The neutral poles of a two-deck changeover switch sit one behind the other. Their upper terminals must be joined to feed the load's neutral.

- Terminals: silvered copper, 25 mm wide and 6 mm thick, parallel, with 82 mm between their facing sides. Each has an 11 mm hole for M10, both on one axis. Both terminals end 12.5 mm beyond it.
- The load's neutral lug goes on the same axis, outside one of the terminals.
- Current: 400 A continuously, in a closed cabinet in a 40 °C room.
- Fault: 30 kA at the peak. The next phase, 44 mm away, then pushes sideways with 4,090 N/m, or 335 N over the 82 mm.
- Room: the pole housings lie 20 mm below the axis, and the next phase's bar begins 29 mm to the side. To that bar keep at least 12 mm of air.
- 500 pieces a year.

Both terminal holes share one axis, so the shortest conductor is a straight sleeve round the bolt. One long M10 bolt then clamps both joints and the load's lug. A bent bar would need a bolt at each end.

The sleeve is drilled and parted from round copper bar. Both ends are turned, so that they lie flat on the terminals. Its length is the 82 mm between them. A diameter of 25 mm matches the terminals' width, so the whole end face makes contact, and 16.5 mm of air remain to the next phase.

With the 11 mm bore the section is 491 − 95 = 396 mm², which carries 400 / 396 = 1.0 A/mm². The link therefore adds little heat to the terminals.

The fault's 335 N, spread over 82 mm, bends it with 335 × 82 / 8 = 3,400 N mm. On a section modulus of 1,480 mm³ that is 2.3 MPa.

CAD program (CadQuery, mm):

```python
"""Neutral link. Lies between the two neutral terminals"""

import cadquery as cq

DECK = 88
TERMINAL_W = 25
TERMINAL_T = 6
BOLT_HOLE = 11
BRIDGE_SPAN = DECK - TERMINAL_T

bore = BOLT_HOLE
outside = TERMINAL_W
length = BRIDGE_SPAN

ring = cq.Workplane("XY").circle(outside / 2).circle(bore / 2).extrude(length)

result = ring
```
